- Round ear for a classroom robot's head; it houses a speaker. The same part must serve left and right.
- Measured along the ear's axis from the head's middle plane, in mm.
- Head: a hole 45.2 across in a 2 thick skin, whose outside lies at 75.3 on the axis and curves inward round it. At the hole's edge the outside lies at about 74.8 above and 74.0 below; the inside, 24.2 from the axis, lies at about 70.4 in front and behind. The skin is split through the hole's centre into a front and a rear shell, which close round the ear.
- Two notches in the hole's edge, above and below, 2.2 wide and reaching 24.2 from the axis.
- Speaker: 28 across, 4.5 thick, 6 g, glued in from the side toward the head.
- Load: 20 N pressed inward on the middle of the ear.
- Seen from in front, no openings should show. Glossy white, unpainted.
- 6,000 a year.

Because the head closes round the ear, it needs no screws. A bead of 24.2 mm radius lies inside the skin and a rim of up to 25.8 mm outside, with a 22.5 mm neck between them in the hole. A push of 20 N goes from the rim into the head's skin. But bead and rim leave about 0.6 mm of play along the axis, 0.3 mm each way, and the hole leaves 0.1 mm all round, so with a plain neck the pod would rattle when the speaker sounds. Four pointed ribs 0.3 mm high therefore run along the neck, two in front and two behind. The shells crush them by 0.2 mm as they close, and so grip the pod.

Two keys, 2 mm wide, enter the notches and stop the ear from turning. They stand opposite each other and the pod is the same above and below, so turned over it fits the other side, and one mould serves both.

It is injection moulded in ABS for an unpainted gloss. The groove behind the rim cannot draw along the axis, so two jaws form it. They draw to the front and the back, which frees the pointed ribs too. The face is 1.7 mm thick at its centre. A solid rim would be 5 mm thick from inside to outside, and would sink as it cools and spoil the gloss. So the rim is a flange 1.6 mm thick, from 75.2 to 76.8 mm, and the wall beyond it comes in to a radius of 22.5 mm, which leaves it about 1.7 mm thick.

A ring inside locates the speaker, and six ribs inside the ring are its ledge, at 80.5 mm. With a solid ledge the ring would be 2.4 mm thick, on a face of about 1.8 mm there, and would show outside as a sunken circle. Ring and ribs are 1 mm thick where they meet the face. The glue must run all round the speaker, because sound could leak back between the ribs. Fourteen 2 mm holes let out the sound, 44 mm² in all. They sit in two arcs toward the back of the face, out of sight from the front.

The model, in CadQuery:

```python
"""Ear pod."""

import cadquery as cq

DRAFT = 0.6  # degrees, on ribs, bosses and rims
EAR_NECK_R = 22.5
EAR_BEAD = (24.2, 68.8, 70.2)  # radius and span of the bead that the head's shells trap
EAR_KEY = (2.0, 73.2)  # width and outer x of the two keys on the bead's outer side, toward the rim
EAR_RIB = 0.3  # height of the pointed ribs along the neck, 0.2 more than its gap in the hole
SOUND_D, SOUND_HOLES = 2.0, [(10.5, 20, 9), (6.8, 30, 5)]  # arcs (radius, degrees apart, count), 9% of the cone
SPEAKER_D = 28.0
SPEAKER_X = 80.5

r, x0, x1 = EAR_BEAD
ear_form = (
    cq.Workplane("XZ")
    .moveTo(x0, 0)
    .lineTo(x0, r)
    .lineTo(x1 - 0.1, r)
    .lineTo(x1, EAR_NECK_R)
    .lineTo(75.1, EAR_NECK_R)
    .lineTo(75.2, 25)
    .spline([(76, 25.8), (76.8, 25)], includeCurrent=True)  # the rim is a thin flange, so that it doesn't sink
    .lineTo(76.8, 22.5)
    .lineTo(79.6, 22.4)
    .spline([(80.5, 22.1), (81.35, 21.3), (83.3, 18.7)], includeCurrent=True)
    .lineTo(84.2, 18.4)
    .spline([(85.5, 15), (86.4, 8), (86.7, 0)], includeCurrent=True)
    .close()
    .revolve(360, (0, 0, 0), (1, 0, 0))
)

keys = cq.Workplane("XY").box(
    EAR_KEY[1] - x1 + 0.5, EAR_KEY[0], 2 * (r - 0.3), centered=(False, True, True)
).translate((x1 - 0.5, 0, 0))
ear_form = ear_form.union(keys)

rib = (
    cq.Workplane("YZ", origin=(x1 - 0.5, 0, 0))
    .polyline([
        (EAR_NECK_R - EAR_RIB, -2 * EAR_RIB),
        (EAR_NECK_R + EAR_RIB, 0),
        (EAR_NECK_R - EAR_RIB, 2 * EAR_RIB),
    ])
    .close()
    .extrude(75.7 - (x1 - 0.5))
)
for a in (-30, 30, 150, 210):  # two ribs behind and two in front, which the head's shells crush
    ear_form = ear_form.union(rib.rotate((0, 0, 0), (1, 0, 0), a))

ear_room = (
    cq.Workplane("XZ")
    .moveTo(68.6, 0)
    .lineTo(68.6, 21)
    .lineTo(79.6, 20.8)
    .lineTo(82.3, 17)
    .spline([(83.9, 13.5), (84.8, 7), (85, 0)], includeCurrent=True)
    .close()
    .revolve(360, (0, 0, 0), (1, 0, 0))
)

# the ring round the speaker
ring = (
    cq.Workplane("XZ")
    .polyline([
        (SPEAKER_X - 2.5, SPEAKER_D / 2 + 0.17),
        (SPEAKER_X - 2.5, SPEAKER_D / 2 + 1.05),
        (86, SPEAKER_D / 2 + 1.13),
        (86, SPEAKER_D / 2 + 0.09),
    ])
    .close()
    .revolve(360, (0, 0, 0), (1, 0, 0))
)
ear_room = ear_room.cut(ring)

# ribs inside the ring, the speaker's ledge
ledge = (
    cq.Workplane("YZ", origin=(86, 0, 0))
    .center(SPEAKER_D / 2 - 0.25, 0)
    .rect(1.5, 1.0)
    .extrude(SPEAKER_X - 86, taper=DRAFT)
)
for k in range(6):
    ear_room = ear_room.cut(ledge.rotate((0, 0, 0), (1, 0, 0), 60 * k))

for radius, step, count in SOUND_HOLES:  # toward the back
    holes = (
        cq.Workplane("YZ", origin=(82, 0, 0))
        .polarArray(radius, -step * (count - 1) / 2, step, count, fill=False)
        .circle(SOUND_D / 2)
        .extrude(6)
    )
    ear_room = ear_room.union(holes)

result = ear_form.cut(ear_room)
```
